Inside a robot's elbow gear, one set of screws has to clamp a bearing ring and drive the output. This piece lies between the bearing and the gear's flexing steel cup. Datum: the rear face of the bearing's inner ring, measured toward the cup.

- Bearing inner ring: bore Ø40; the rollers run on Ø52.5, and the outer ring stands still.
- Output shaft: a Ø16 spigot passes through and centres the cup.
- Cup: boss Ø32 with its face at 6.5, eight M5 screws on Ø24. Outside the boss its thin floor flexes and must stay free.
- Friction shims, 0.2 mm thick, lie against the shaft's end, which stands 0.2 mm short of the datum, and against the cup.
- The surrounding bore is Ø56.
- Peak torque 92 N m, carried by friction; runs in grease.
- 600 a year.

At the screw circle, 92 N m is 92 / 0.012 = 7.7 kN of friction force, and it passes through both faces. They must be flat and parallel. One chucking can't reach both, so the cup's side is turned with the finished bearing side seated in soft jaws that were faced in place. C45 stands the screw pressure, and in grease it needs no coating.

The spigot already centres the cup, so the disc centres nothing: its Ø16.1 bore passes freely, and the screw holes are Ø5.5. That avoids two pilots fighting each other.

The rim is Ø48. It covers 4 mm of the inner ring's face all round and ends inside the rollers, clear of the standing outer ring. The boss is 6.3 mm thick, which leaves 0.2 mm for the shim at the cup. Outside Ø32 the disc steps back to 5.5 mm, so the cup's floor has 1 mm to flex in.

CAD program (build123d, mm):

```python
"""Clamp disc 20. The brief's datum, the bearing's rear face, is z = -21 here; the cup lies toward -z."""

import functools
import math
from types import SimpleNamespace as Sizes
from build123d import *

def polar(r, angle):
    return r * math.cos(math.radians(angle)), r * math.sin(math.radians(angle))


def circle_of(d, count, first=0):
    return [polar(d / 2, first + 360 * k / count) for k in range(count)]


CLEAR = {3: 3.4, 4: 4.5, 5: 5.5, 6: 6.6}
GRIP_SHIM = 0.2  # diamond-coated: doubles the friction under a cup's screws
MOTOR_100 = Sizes(watts=100, side=40, corner=19, flange=5, spigot=30, circle=46, m=4, screws=2, lengths=(70, 36, 26), neck=12, grams=(400, 120, 210, 70))


def drive_sizes(**given):
    """A drive's sizes, and its stations along z: the output face is 0 and the motor lies below."""
    g = Sizes(**given)
    g.race = -g.land - g.bearing[2]  # the bearing's inner end
    g.boss_z = g.race - g.disc_t  # the cup's output face
    g.spigot_z = g.boss_z - 2.5  # the end of the flange's spigot, inside the cup
    g.seat = round(g.boss_z - g.cup, 1)  # the rigid ring's two faces
    g.back = round(g.seat - g.width, 1)
    g.hub_end = round(g.back - g.proud, 1)
    return g


G20 = drive_sizes(size=20, od=70, width=7.5, circle=62, count=12, first=15, m=3, pitch_d=50.8, cup=21.3, boss=32, boss_t=4.3, boss_bore=16, boss_circle=24, boss_count=8, boss_m=5,
                  proud=4.7, hub=21, shaft=9, key=3, grams=(130, 56, 84), bearing=(40, 65, 10), bearing_grams=(85, 65), seal=(50, 62, 7), land=11, disc_t=6.5, washer_t=2,
                  out_pilot=20, out_circle=33, out_count=6, out_m=5, out_depth=7.5, dowel=4, flange=92, mount=-25, body=75, bolt_circle=83, bolt_m=4, motor=MOTOR_100, motor_z=-71.5,
                  input_seal=(12, 22, 5), plate_holes=(0, 3, 6, 9), screws=Sizes(cup=20, ring=14, plate=25, retainer=10, bolt=30, out=18, motor=12))


def half_section(profile):
    """The face to revolve about Z, from corners (radius, z); a third number breaks the corner, a negative one rounds it."""
    with BuildSketch(Plane.XZ) as face:
        with BuildLine():
            Polyline([p[:2] for p in profile], close=True)
        make_face()
        for r, z, size in [p for p in profile if len(p) == 3]:
            corner = face.vertices().sort_by_distance((r, z, 0))[0]
            chamfer(corner, size) if size > 0 else fillet(corner, -size)
    return face.sketch


def spun(profile):
    with BuildPart() as solid:
        revolve(half_section(profile), Axis.Z)
    return solid.part


def hole(kind, d, depth, wall, **more):
    """A hole going down from z = 0, with the cutter that shapes it; wall: its corners (radius, z) from mouth to axis."""
    return Sizes(kind=kind, d=d, depth=depth, cutter=spun([(0, 0), *wall]), **more)


@functools.cache
def drilled(d, depth, sink=0, sink_depth=0):
    """A plain hole, with a counterbore if asked."""
    mouth = [(sink / 2, 0), (sink / 2, -sink_depth), (d / 2, -sink_depth)] if sink else [(d / 2, 0)]
    return hole("drilled", d, depth, [*mouth, (d / 2, -depth), (0, -depth)], sink=sink, sink_depth=sink_depth)


HOLE_TABLE = []  # every hole that has been cut, with its places


def holes(kind, face, spots=((0, 0),)):
    """Cuts a hole at each spot of a face, in the part being built."""
    places = [face * Pos(*spot) for spot in spots]
    HOLE_TABLE.append((kind, places))
    with Locations(*places):
        add(kind.cutter, mode=Mode.SUBTRACT)


def top(z):
    return Pos(0, 0, z)


def race_r(bearing):
    """The radius of a bearing's rollers or balls."""
    return (bearing[0] + bearing[1]) / 4


def cup_bolts(g):
    return circle_of(g.boss_circle, g.boss_count)


def disc_profile(g):
    """A ring that clamps the bearing's inner ring and spaces the cup; it centres nothing."""
    bore, rim, seat = g.boss_bore / 2 + 0.05, round(race_r(g.bearing) - 2), g.boss_z + GRIP_SHIM
    return [(bore, g.race), (rim, g.race, 0.3), (rim, g.boss_z + 1), (g.boss / 2, g.boss_z + 1), (g.boss / 2, seat), (bore, seat)]


g = G20

with BuildPart() as disc:
    revolve(half_section(disc_profile(g)), Axis.Z)
    holes(drilled(CLEAR[g.boss_m], g.disc_t), top(g.race), cup_bolts(g))

result = disc.part
```
